One side of a toy robot's upper arm, used unchanged in both arms: 200,000 a year. It meets the other side on the arm's centre plane. Positions are from the elbow's axis.

The opposite half brings the elbow's 10 mm pivot, ending 4 mm past the centre plane, and a 5.5 mm spigot, 1.5 mm long, 4 mm behind and 26 mm above the axis; both have pilot holes. The forearm's tongue, 27 mm across and 14 mm thick, turns on the pivot and must stop when hanging and when square. Its 3.1 mm groove starts 4.2 mm from the centre plane, on a 9.6 mm radius; with the elbow square it runs from −45° to 100°, upward from straight back.

The arm hangs from a 1.4 mm shelf in the shoulder, top at 36.3 mm, open from 7.7 mm ahead to 17.1 mm behind and 14.3 mm to the side. Children pose it by hand.

The cover has to hang the arm, close the elbow's fork and stop the elbow. Moulded ABS with a 1.6 mm side wall is stiff enough for hand loads, and every feature can face one way, so the mould needs no slides.

At the top, a flange overhangs the neck by about 3 mm front and back and rests on the shoulder's shelf. Closing the shoulder traps it.

Around the elbow the rim is cut back to 7.3 mm from the centre plane, which leaves 0.3 mm beside the tongue. A 10 mm boss meets the end of the opposite pivot. A screw sunk in it ties both cheeks together, so the pivot is held at both ends. A second screw closes the arm higher up.

The stop is a curved block on the 9.6 mm radius, spanning 55° between end posts 3 mm thick. In a groove of 145° that leaves 90° of travel. A brace joins the block to the pivot's boss.

The model, in CadQuery:

```python
"""Upper arm cover."""

import math
import cadquery as cq

ELBOW = (-10, 203)  # y, z
WALL = 1.6
FILLET = WALL / 2  # inside corners between walls
DRAFT = 1
BOSS_DRAFT = 0.6
LEAD_IN = 0.3
CLEAR_D = 2.9
BOSS_D = 5.5
WELL_D = 5.6
WELL_BOSS_D = 8.4
WELL_FLOOR = 2
WELL_ROOT = 0.3  # round the floor of a well or socket: all that the screw's head or the spigot leaves
SPIGOT = 1.5


def tan(degrees):
    return math.tan(math.radians(degrees))


def polar(radius, degrees, about=(0, 0)):
    return about[0] + radius * math.cos(math.radians(degrees)), about[1] + radius * math.sin(math.radians(degrees))


def rect(u0, u1, v0, v1):
    return [(u0, v0), (u1, v0), (u1, v1), (u0, v1)]


def inset(points, by):
    """The outline moved inward; its corner radii follow."""
    flat = [cq.Vector(p[0], p[1]) for p in points]
    way = math.copysign(1, sum(a.cross(b).z for a, b in zip(flat, flat[1:] + flat[:1])))
    moved = []
    for k, p in enumerate(points):
        a, b = (flat[k] - flat[k - 1]).normalized(), (flat[(k + 1) % len(flat)] - flat[k]).normalized()
        q = flat[k] + cq.Vector(-a.y - b.y, a.x + b.x) * (way * by / (1 + a.dot(b)))
        r = p[2] if len(p) > 2 else 0
        moved.append((q.x, q.y, max(r - math.copysign(1, way * a.cross(b).z) * by, 0.3) if r else 0))
    return moved


def outline(workplane, points):
    """A closed outline through points (u, v) or (u, v, corner radius)."""
    flat = [cq.Vector(p[0], p[1]) for p in points]
    path = workplane
    for k, p in enumerate(flat):
        r = points[k][2] if len(points[k]) > 2 else 0
        start = p
        if r:
            a, b = (flat[k - 1] - p).normalized(), (flat[(k + 1) % len(flat)] - p).normalized()
            angle = a.getAngle(b)
            back = r / math.tan(angle / 2)
            start, end = p + a * back, p + b * back
            middle = p + (a + b).normalized() * (r / math.sin(angle / 2) - r)
        path = path.lineTo(start.x, start.y) if k else path.moveTo(start.x, start.y)
        if r:
            path = path.threePointArc((middle.x, middle.y), (end.x, end.y))
    return path.close()


def side_plane(height):
    """u = y, v = z, heights toward +x"""
    return cq.Workplane("YZ", origin=(height, 0, 0))


def form(*levels):
    """A ruled loft through levels (height, outline)."""
    wires = [outline(side_plane(height), points).val() for height, points in levels]
    return cq.Workplane(obj=cq.Solid.makeLoft(wires, True))


def pad(points, root, tip, draft=DRAFT):
    """An extrusion from the height root to tip, which narrows toward tip (widens, if draft is negative)."""
    if not draft:
        return outline(side_plane(root), points).extrude(tip - root)
    return form((root, points), (tip, inset(points, (tip - root) * tan(draft))))


def turned(at, *profile):
    """A revolve about the side's normal through at, from steps (diameter, height) or (diameter, height, radius)."""
    points = [(height, d / 2, *rest) for d, height, *rest in profile]
    points = [(points[0][0], 0)] + points + [(points[-1][0], 0)]
    return outline(cq.Workplane("XY"), points).revolve(360, (0, 0, 0), (1, 0, 0)).translate((0, *at))


def peg(at, d, root, tip):
    """A round pin, d across at the height root, which widens toward tip."""
    return turned(at, (d, root), (d + 2 * (tip - root) * tan(BOSS_DRAFT), tip))


def strip(path, width):
    """The outline of a line of that width along a path."""
    flat = [cq.Vector(p[0], p[1]) for p in path]
    ways = [(b - a).normalized() for a, b in zip(flat, flat[1:])]
    sides = [cq.Vector(-a.y - b.y, a.x + b.x) * (width / 2 / (1 + a.dot(b))) for a, b in zip(ways[:1] + ways, ways + ways[-1:])]
    return [(q.x, q.y) for q in [p + s for p, s in zip(flat, sides)] + [p - s for p, s in zip(flat, sides)][::-1]]


def well(at, floor, reach=45):
    """The sunk hole for a screw head; it leaves a floor with a clearance hole."""
    seat = floor + WELL_FLOOR
    return turned(at, (CLEAR_D, floor), (CLEAR_D, seat), (WELL_D, seat, WELL_ROOT), (WELL_D + 2 * (reach - seat) * tan(BOSS_DRAFT), reach))


UPPER_ARM_W = 14
UPPER_ARM = [(-19, 236, 0), (-23.6, 232.6, 0), (-26, 221, 6), (-26, 196, 10), (-14, 187.4, 10), (2, 192, 10), (9, 214, 12), (11.6, 226, 0), (7, 230, 0), (7, 239.6, 0), (10, 239.6, 0),
             (10, 243, 0), (-20.6, 243, 0), (-20.6, 239.6, 0), (-17.4, 239.6, 0)]
FORK_GAP = 7.3
TONGUE_R = 13.5
PIVOT_D = 10
PIVOT_JOINT = 4  # where the two halves' pivots meet
ELBOW_STOP_R = 9.6
ELBOW_STOP = (45, 100)  # the stop block's ends, in degrees about the elbow
UPPER_ARM_SCREW = (-6, 229)

width = UPPER_ARM_W
first, last = ELBOW_STOP
stop = [polar(ELBOW_STOP_R, first + (last - first) * k / 4, ELBOW) for k in range(5)]

# The skin, which the mould's cavity forms
skin = (
    form((0, UPPER_ARM), (width - 2.4, inset(UPPER_ARM, 0.2)), (width, inset(UPPER_ARM, 1.3)))
    .cut(pad(rect(-30, -25.2, 220.6, 221.4), 0, width, 0))  # crease across the front
    .cut(pad(strip([(-21, 221), (9, 211)], 0.8), width - 0.4, 15, 0))  # seam across the side
    .cut(well(UPPER_ARM_SCREW, SPIGOT))
    .cut(well(ELBOW, PIVOT_JOINT))
)

# The room, which the core forms
room = pad([(-21.6, 231, 1), (-23.9, 221, 5), (-23.9, 197, 8), (-13.6, 189.7, 8), (0.3, 193.7, 8), (7, 214.4, 10), (9.3, 225.2, 1), (4.8, 229, 1), (4.8, 241, 1), (-15.4, 241, 1), (-15.4, 236, 1)], 0, width - WALL)
room = room.union(pad(rect(-30, 14, 180, ELBOW[1] + TONGUE_R + 1.5), 0, FORK_GAP, 0))  # the fork

# The screw's boss, with a socket for the other half's spigot
room = room.cut(peg(UPPER_ARM_SCREW, WELL_BOSS_D, 0, 45))
room = room.union(turned(UPPER_ARM_SCREW, (BOSS_D + 0.1 + 2 * LEAD_IN, 0), (BOSS_D + 0.1, LEAD_IN), (BOSS_D + 0.1, SPIGOT, WELL_ROOT)))

room = room.cut(peg(ELBOW, PIVOT_D, PIVOT_JOINT, width))

# the block that runs in the tongue's slot, and its brace
for at in stop[::4]:
    room = room.cut(peg(at, 3, 4.6, width))
room = room.cut(pad(strip(stop, 2.4), 4.8, width, -DRAFT))
room = room.cut(pad(strip([polar(4.6, (first + last) / 2, ELBOW), stop[2]], 1.4), FORK_GAP + 0.2, width, -DRAFT))

# all that stands on the floor; a hair less than the room's tightest corners can take
room = room.faces(">X").edges().fillet(FILLET - 0.01)

result = skin.cut(room)
```
